Needed: a flat suction cup to hold 33 N at −0.6 bar on paper and film, within a free patch 46 mm across.

It mounts on a barbed stem 12 mm across and 14 mm long, with a barb of 13 mm. All heights count from the seat face at the top of that stem, and the relaxed sealing edge must lie within 25 mm of it. Suction and release air share one passage, at least 3 mm clear.

The sealing edge must not fold inward at the rated force. Sheets up to 5° out of square must still be gripped, and thin ones must neither crease nor shut off the air. Fitting and removal are by hand.

The cup works indoors, dry and without oil, and must leave no trace that spoils printing. Plan for 100,000 a year; €0.60 each is the ceiling.

Folding of the edge is the main risk, because a lip that seals at 40 mm round a 30 mm floor is 5.8 mm long up its cone. I give it a 1.3 mm wall, 4.3 times as stiff in bending as one of 0.8 mm. Over the outer 3.3 mm it thins to 0.4 mm, so the edge still follows paper.

The whole cup is one compression moulding in natural rubber, 40 Shore A, which needs no bonded parts and leaves no silicone.

Pressure on the floor alone gives 42 N. The floor is 2.5 mm thick and runs through a 1 mm fillet into a 16 mm neck. An 8 mm socket, 14.5 mm deep, stretches by 50% to grip and seal on the stem.

Four staggered rings of ribs, 0.7 mm high, support the sheet. Their 2 mm gaps keep the way open to the 4.6 mm hole. Overall height is 20.6 mm.

The model, in CadQuery:

```python
"""Cup 40."""

import cadquery as cq
from math import atan2, cos, sin, tan

RIBS = 4  # supports in each ring; neighbouring rings are staggered by half a pitch
RIB_CORNER = 0.35  # corner radius of a curved rib, as a share of its width
NECK_EDGE_R = 0.3
LEAD_IN_R = 0.3  # at the socket's mouth, for the fitting's barb

# The sizes of one cup. Its axis is z, and its lip stands on z = 0.
seal_d = 40
height = 20.6
stroke = 2.3  # lip plane to rib tips
lip_wall = 1.3  # thickness where the lip leaves the floor; the thick root keeps the lip from rolling in under load
lip_edge = 0.4  # thickness at the sealing edge
lip_taper = 2  # the lip thins to its edge over this length only, so that it fills
lip_blend_r = 6  # blends the taper into the lip's straight back
floor_d = 30
floor_t = 2.5
hole_d = 4.6
neck_d = 16
root_r = 1
socket_d = 8  # grips a G1/4 fitting's stem, 12 across and 14 long with a barb of 13
socket_depth = 14.5
ring_ds = (23.4, 17.8, 12.2, 6.6)  # centre lines of the rings of curved ribs, from the lip inward
rib_w = 1.5
rib_h = 0.7
rib_gap = 2

floor_z = stroke + rib_h
back_z = floor_z + floor_t
step_z = height - socket_depth
lip_angle = atan2(floor_z, (seal_d - floor_d) / 2)  # radians
back_r = floor_d / 2 + lip_wall / sin(lip_angle) - floor_t / tan(lip_angle)


def lip_point(along, above):
    """Radius and height of a point so far up the sealing cone from its edge, and so far into the rubber."""
    return (
        seal_d / 2 - along * cos(lip_angle) + above * sin(lip_angle),
        along * sin(lip_angle) + above * cos(lip_angle),
    )


rim = lip_point(0, lip_edge)
lip_crown = lip_point(lip_taper, lip_wall)
root = (neck_d / 2, back_z)
neck_edge = (neck_d / 2, height)
mouth = (socket_d / 2, height)

# Lip, floor and neck, with the stepped air passage
profile = cq.Sketch().polygon(
    [
        (hole_d / 2, floor_z),
        (floor_d / 2, floor_z),
        (seal_d / 2, 0),
        rim,
        lip_crown,
        (back_r, back_z),
        root,
        neck_edge,
        mouth,
        (socket_d / 2, step_z),
        (hole_d / 2, step_z),
        (hole_d / 2, floor_z),
    ]
)
for corner, radius in (
    (lip_crown, lip_blend_r),
    (root, root_r),
    (neck_edge, NECK_EDGE_R),
    (mouth, LEAD_IN_R),
):
    nearest = cq.selectors.NearestToPointSelector((corner[0], corner[1], 0))
    profile = profile.reset().vertices(nearest).fillet(radius)
profile.reset()

cup = cq.Workplane("XZ").placeSketch(profile).revolve(360, (0, 0, 0), (0, 1, 0))

# Broken rings carry the sheet; their gaps lead the air to the hole
for ring, ring_d in enumerate(ring_ds):
    ribs = (
        cq.Sketch()
        .circle((ring_d + rib_w) / 2)
        .circle((ring_d - rib_w) / 2, mode="s")
        .parray(ring_d / 2, 0, 360, RIBS)
        .rect(2 * rib_w, rib_gap, mode="s")
        .reset()
        .vertices()
        .fillet(RIB_CORNER * rib_w)
        .reset()
    )
    cup = cup.union(
        cq.Workplane("XY", origin=(0, 0, floor_z))
        .placeSketch(ribs)
        .extrude(-rib_h)
        .rotate((0, 0, 0), (0, 0, 1), ring * 180 / RIBS)
    )

result = cup
```
